Close the front of a pressure housing and give its camera a clear view. The vehicle works at up to 10 m, 0.1 MPa, and the crew opens the housing often. A single scratch or nick must not let water in, so provide two separate barriers.

Datum: the tube's end face, on its axis.
- Tube: 152.4 mm outside, bored 141 mm to a depth of 21 mm; its mouth opens to 143.2 mm.
- Four M6 rods on a 117 mm square pull the cap onto the tube.
- Camera lens on the axis, 31 mm inside the tube, seeing 35 degrees to each side.
- The electronics start 16 mm inside the end face, within radius 63.

We build one a year.

A flat window is enough for this camera and can be cut from sheet, which a dome cannot. It is cast acrylic, turned, milled square and polished.

The plate is 12 mm thick. Taken as a disc resting on the tube at 75 mm radius, it bends at 1.27 x 0.1 x (75/12)² = 5 MPa. The flange is 159 mm square, because the rods pass outside the tube.

A plug of 140.7 mm enters the tube by 12 mm and stops short of the electronics. Its 124 mm bore leaves the lens a view of about 63 degrees to each side.

The first barrier is an O-ring of 3.5 mm cord on the plug, in a groove with a 135.4 mm root, squeezed by 20 per cent. The second is a 2 mm cord in a face groove 1.5 mm deep, from 143 to 148.2 mm diameter. Outside it a 2.1 mm land bears on the tube, so the nuts cannot crush the ring. The plug's nose is chamfered at 20 degrees to find the bore.

The part in CadQuery (millimetres):

```python
"""Front cap."""

import math
import cadquery as cq

M6_CLEAR = 6.6
CHAMFER_ANGLE = 20
CAP_W, CAP_T = 159, 12
FRONT_CAP_R = 3
PLUG_OD, PLUG_LEAD = 140.7, 2
FRONT_PLUG_ID, FRONT_PLUG_L = 124, 12
SEAL_ROOT = 135.4
SEAL_GROOVE = 4.7
FRONT_SEALS = (5.5,)
FACE_SEAL_BORE = 143
FACE_GROOVE_W = 2.6
FACE_GROOVE_DEPTH = 1.5
ROD_SQUARE = 117


PLUG_NOSE_D = PLUG_OD - 2 * PLUG_LEAD * math.tan(math.radians(CHAMFER_ANGLE))


def cap(corner, hollow, plug, seals):
    """A square flange under z = 0, and a hollow plug with seal grooves above it."""
    flange = (
        cq.Workplane("XY")
        .rect(CAP_W, CAP_W)
        .extrude(-CAP_T)
        .edges("|Z")
        .fillet(corner)
        .faces(">Z")
        .workplane()
        .rarray(ROD_SQUARE, ROD_SQUARE, 2, 2)
        .hole(M6_CLEAR)
    )
    ring = (
        cq.Workplane("XZ")
        .polyline([
            (hollow / 2, 0),
            (PLUG_OD / 2, 0),
            (PLUG_OD / 2, plug - PLUG_LEAD),
            (PLUG_NOSE_D / 2, plug),
            (hollow / 2, plug),
        ])
        .close()
        .revolve(360, (0, 0, 0), (0, 1, 0))
    )
    body = flange.union(ring)
    for z in seals:
        groove = (
            cq.Workplane("XY", origin=(0, 0, z - SEAL_GROOVE / 2))
            .circle(PLUG_OD / 2)
            .circle(SEAL_ROOT / 2)
            .extrude(SEAL_GROOVE)
        )
        body = body.cut(groove)
    return body


FACE_GROOVE_R = (FACE_SEAL_BORE / 2, FACE_SEAL_BORE / 2 + FACE_GROOVE_W)  # the water presses the ring onto the inner flank

face_groove = (
    cq.Workplane("XY")
    .circle(FACE_GROOVE_R[1])
    .circle(FACE_GROOVE_R[0])
    .extrude(-FACE_GROOVE_DEPTH)
)

result = cap(FRONT_CAP_R, FRONT_PLUG_ID, FRONT_PLUG_L, FRONT_SEALS).cut(face_groove)
```
